- Faces one splayed arm of a toy soccer robot and guides a rolling ball inward as the robot drives at it.
- The arm is a block 8 mm high, its edge face centred 62 mm above the floor and turned 45 degrees to the direction of travel.
- Three studs stand out of that face, at -16, 0 and 16 mm from the datum, the middle one. They are 3.6 mm long and fit 4.8 mm holes.
- The ball is a smooth plastic shell, 61 mm across, 12 g.
- Driving into a wall loads the arm with about 4 N.
- It must push on and pull off by hand, and be of use in other kits on an 8 mm grid.
- Needed: 40,000 a year.

The arm sits high on the ball, so the strip's height matters most. The bare arm ends 58 mm above the floor, where it would press the ball mostly downward and wedge it at a friction of about 0.23. A strip 15.8 mm wide reaches down to 54 mm, which raises that limit to about 0.36. It still touches above the ball's middle, so this needs a test.

Five holes on the 8 mm grid take the three studs and leave two free for other builds; the strip is 41.6 mm long. At 4 mm thick it covers the 3.6 mm studs, so none stands out toward the ball.

It is injection moulded in ABS and parted through the middle, with a 1.4 mm web, a 1.1 mm rim and a 7 mm ring round each hole. That keeps the walls near one thickness, save at the two ends, and needs no slides. Alone, each end ring would stop only 0.15 to 0.2 mm short of the end rim, and the steel in that gap would be a fin 1.3 mm high that soon breaks. So a tie 4 mm wide and as high as the rim fills each gap, which leaves about 0.8 mm of steel beside it. From hole to end the plastic is 2.4 mm thick there, and may show a slight sink mark.

The model, in CadQuery:

```python
"""Arm strip.

x runs along the arm and y upright; z is square to the arm's face. The origin lies in the middle hole, on the middle stud's axis, 2 mm out from that face.
"""

import math
import cadquery as cq

PITCH = 8
HOLE = 4.8
RING = 7
RIM = 1.1
TIE_WIDTH = 4  # leaves about 0.8 of steel beside it, between ring and rim
DRAFT, FULL_DRAFT = 0.5, 1  # on ribs and flat faces; on round faces and shells
STRIP_WIDTH, STRIP_THICK, STRIP_END, STRIP_WEB = 15.8, 4, 4.8, 1.4
ARM_HOLES = 5


def lean(height, draft=DRAFT):
    return abs(height) * math.tan(math.radians(draft))


def rectangle(length, width, corner=0.4):
    return cq.Sketch().rect(length, width).vertices().fillet(corner).reset()


count = ARM_HOLES
width = STRIP_WIDTH
end = STRIP_END
tie = end - RIM / 2  # from the axis of an end hole into the rim
length = (count - 1) * PITCH + 2 * end
corner = 1.4
half = STRIP_THICK / 2
rim = RIM + lean(half, FULL_DRAFT)

# A rim round a web, drafted from the parting in the middle: the upper half
tray = (
    cq.Workplane("XY")
    .placeSketch(rectangle(length, width, corner))
    .extrude(half, taper=FULL_DRAFT)
    .faces(">Z")
    .workplane(origin=(0, 0, 0))
    .placeSketch(rectangle(length - 2 * rim, width - 2 * rim, corner - rim))
    .cutBlind(-(STRIP_THICK - STRIP_WEB) / 2, taper=FULL_DRAFT)
)

# ties that fill the narrow gaps between the end rings and the rim; the holes are cut after them
tie_x = ((count - 1) * PITCH + tie) / 2
ties = (
    cq.Workplane("XY")
    .placeSketch(*[rectangle(tie, TIE_WIDTH).moved(cq.Location(cq.Vector(side * tie_x, 0, 0))) for side in (1, -1)])
    .extrude(half, taper=DRAFT)
)

# The bosses round the holes, drafted toward the face
rings = (
    cq.Workplane("XY")
    .rarray(PITCH, PITCH, count, 1)
    .circle(RING / 2)
    .extrude(half, taper=FULL_DRAFT)
)

result = (
    tray.union(ties)
    .union(rings)
    .mirror("XY", union=True)
    .faces(">Z")
    .workplane(origin=(0, 0, 0))
    .rarray(PITCH, PITCH, count, 1)
    .hole(HOLE)
)
```
